- The last intermediate gear of a wheel drive, free on a fixed steel pin of 2 diameter.
- Datum: the housing's thrust face at the pin's outer end; distances inward along the pin.
- Driven by an acetal pinion, from 5.3 to 8.9: 10 teeth, module 0.7, 20°, shift +0.35, addendum 0.95. Step 2.4:1.
- Drives an acetal gear, from 0.3 to 4.9, which floats up to 0.2 outward: 20 teeth, module 0.8, 25°, shift -0.15, addendum 1.1. Step 2:1.
- Both mates turn on one axis, 12 from the pin.
- Another gear on the pin ends at 8.4, in a plain ring of 4.4 diameter, and floats up to 0.2 inward.
- 640 rpm free; 0.145 N m when the wheel is held.
- Greased, indoor use, 12,000 a year.

Held wheels decide this gear. At 0.145 N m its pinion's teeth carry 145/4 = 36 N and its wheel's 145/8.4 = 17 N. Nylon suits the acetal mates, and 30% glass gives it the strength for 36 N. It is injection moulded in one piece.

The steps need 24 teeth of module 0.7 and 10 teeth of module 0.8. With standard teeth the 10:24 pair would sit at 11.9 mm. The mate's shift of +0.35 and −0.2 here open it to the required 12 mm.

The wheel is 2.8 mm wide. The pinion runs on for 5.3 mm and so covers the driven gear's full 4.6 mm as drawn. At the worst end float, with this gear 0.3 mm inward and the driven one 0.2 mm outward, 4.2 mm stay in mesh, and each millimetre of tooth carries 8.6 N instead of 7.8 N. The overall length of 8.1 mm leaves 0.2 mm at the housing and 0.1 mm at the neighbour's ring. That ring rubs on the flat back, where the gate lies sunk in a dimple outside it. The bore is 2.15 mm.

CAD program (CadQuery, mm):

```python
"""Third gear. z = 0 lies in the wheel's flat back, 8.3 inward of the housing's thrust face; z runs outward, toward that face."""

import math
import cadquery as cq

EDGE = 0.3  # lead-in of bores, pins and shaft ends
MESHES = [(9, 30, 0.5, 20, 0.35, -0.35, 1.25), (10, 30, 0.6, 20, 0.35, -0.35, 1.3), (10, 24, 0.7, 20, 0.35, -0.2, 1.25), (10, 20, 0.8, 25, 0.15, -0.15, 1.1)]
PINION_ADDENDUM, TIP_CLEARANCE, ROOT_ROUND, BACKLASH = 0.95, 0.2, 0.25, 0.16  # in modules
THIRD_GEAR = (-11.2, 2.8, 8.1)
GEAR_EDGE = 0.2
GATE_R, GATE_DIMPLE = 5.2, (2.4, 1.8, 0.6)  # each wheel's gate lies sunk in its back, outside the neighbouring pinion: mouth, floor, depth
PIN_D = 2
RUNNING_PLAY = 0.15


def polar(radius, angle):
    return radius * math.cos(angle), radius * math.sin(angle)


def gear_outline(teeth, module, pressure_angle, shift, addendum, mate_addendum, start_angle):
    """Involute spur teeth, the first of them at start_angle; under the base circle the flanks are radial, clear of the mate's tips, and the roots round."""
    alpha, pitch = math.radians(pressure_angle), module * teeth / 2
    base, tip, root = pitch * math.cos(alpha), pitch + module * (addendum + shift), pitch - module * (mate_addendum + TIP_CLEARANCE - shift)
    thickness = module * (math.pi / 2 + 2 * shift * math.tan(alpha) - BACKLASH / 2)

    def half_angle(r):
        roll = math.acos(min(base / r, 1))
        return thickness / (2 * pitch) + math.tan(alpha) - alpha - math.tan(roll) + roll

    foot = root + module * ROOT_ROUND
    start = max(base, foot)
    middle = (start + tip) / 2
    step = 2 * math.pi / teeth
    first = math.radians(start_angle)
    outline = cq.Workplane("XY").moveTo(*polar(foot, first - half_angle(foot)))
    for i in range(teeth):
        axis = first + i * step
        if start > foot:
            outline = outline.lineTo(*polar(start, axis - half_angle(start)))
        outline = (
            outline
            .threePointArc(polar(middle, axis - half_angle(middle)), polar(tip, axis - half_angle(tip)))
            .threePointArc(polar(tip, axis), polar(tip, axis + half_angle(tip)))
            .threePointArc(polar(middle, axis + half_angle(middle)), polar(start, axis + half_angle(start)))
        )
        if start > foot:
            outline = outline.lineTo(*polar(foot, axis + half_angle(foot)))
        outline = outline.threePointArc(polar(root, axis + step / 2), polar(foot, axis + step - half_angle(foot)))
    return outline.close()


def pinion_outline(mesh):
    """It has a gap on -x."""
    teeth, _, module, angle, shift, _, wheel_addendum = MESHES[mesh]
    return gear_outline(teeth, module, angle, shift, PINION_ADDENDUM, wheel_addendum, 180 + 180 / teeth)


def wheel_outline(mesh):
    """It has a tooth on +x."""
    _, teeth, module, angle, _, shift, addendum = MESHES[mesh]
    return gear_outline(teeth, module, angle, shift, addendum, PINION_ADDENDUM, 0)


def gate_dimple():
    mouth, floor, depth = GATE_DIMPLE
    return cq.Workplane(obj=cq.Solid.makeCone(mouth / 2, floor / 2, depth, pnt=cq.Vector(GATE_R, 0, 0)))


mesh = 2
bore = PIN_D + RUNNING_PLAY

_, wheel_w, overall = THIRD_GEAR
gear = (
    wheel_outline(mesh).extrude(wheel_w)
    .union(pinion_outline(mesh + 1).extrude(overall))
    .cut(cq.Workplane("XY").circle(bore / 2).extrude(overall))
    .cut(gate_dimple())
)
gear = gear.edges(cq.selectors.NearestToPointSelector((0, 0, 0))).chamfer(EDGE)
gear = gear.edges(cq.selectors.NearestToPointSelector((0, 0, overall))).chamfer(GEAR_EDGE)

result = gear
```
